A 44 kg underwater vehicle is hoisted by a single shackle over its upper deck. The lift point consists of two equal halves standing back to back; design one half.

Requirements, from the centre of the deck's slot, at the deck's underside:
- The deck is 12 mm plastic plate with a slot 14 wide (across) and 92 long (fore and aft).
- Deck holes for M6 at 36 to each side and 24 fore and aft.
- Shackle pin of 10 mm, about 85 above the datum; the shackle's jaws are 16 apart.
- The centre of mass lies ahead of the slot's middle and shifts when equipment is taken off, so the pick-up point must be adjustable fore and aft.
- Snatch load 1,700 N upward on the pair.
- Beams under the deck leave 66 free fore and aft of the datum.
- Sea water and wet storage; 60 a year.

Because the deck is plastic, the pull shouldn't hang on screw heads. So the half is an angle whose foot lies under the deck and whose upright passes up through the slot: hoisting presses the foot against the plate, and the two M6 screws mainly locate it.

It is laser-cut from 4 mm 316 sheet and bent once, then tumbled and passivated. Two halves make 8 mm, which fits both the 14 mm slot and the shackle's 16 mm jaws. The width of 76 passes the slot's 92.

Each half takes 850 N. Even if all of it came back at the screws, the bend would see 850 × 32 / (76 × 4² / 6) = 134 MPa, under the steel's yield of about 200. The pin bears with 850 / (10 × 4) = 21 MPa.

Three 13 mm eyes, 24 apart, give the adjustment. The upright ends 15 above their centres, and its top corners are rounded to 12.

CAD program (CadQuery, mm):

```python
"""Lift spine. Half of the lift point: two stand back to back, their feet under the upper deck. z = 0 is the deck's underside."""

import cadquery as cq

UPPER_Z = 378
SPINE_T, SPINE_W, SPINE_FOOT, SPINE_EYE_Z = 4, 76, 52, 462
SPINE_EYES = (-24, 0, 24)  # with the arm fitted the shackle takes the foremost
SPINE_BOLTS = [(x, y) for x in (-36, 36) for y in (-24, 24)]
CLEAR = {2: 2.4, 3: 3.4, 4: 4.5, 5: 5.5, 6: 6.6, 8: 9}

t, eye = SPINE_T, SPINE_EYE_Z - UPPER_Z

spine = (
    cq.Workplane("XZ")
    .polyline([(0, -t), (SPINE_FOOT, -t), (SPINE_FOOT, 0), (t, 0), (t, eye + 15), (0, eye + 15)])
    .close()
    .extrude(SPINE_W / 2, both=True)
)
spine = spine.edges(cq.selectors.NearestToPointSelector((0, 0, -t))).fillet(2 * t)
spine = spine.edges(cq.selectors.NearestToPointSelector((t, 0, 0))).fillet(t)
spine = spine.edges("|X and >Z").fillet(12)

eyes = (
    cq.Workplane("YZ")
    .pushPoints([(y, eye) for y in SPINE_EYES])
    .circle(13 / 2)  # 10 mm shackle pin
    .extrude(t)
)
bolts = (
    cq.Workplane("XY")
    .pushPoints([(x, y) for x, y in SPINE_BOLTS if x > 0])
    .circle(CLEAR[6] / 2)
    .extrude(-t)
)

result = spine.cut(eyes).cut(bolts)
```
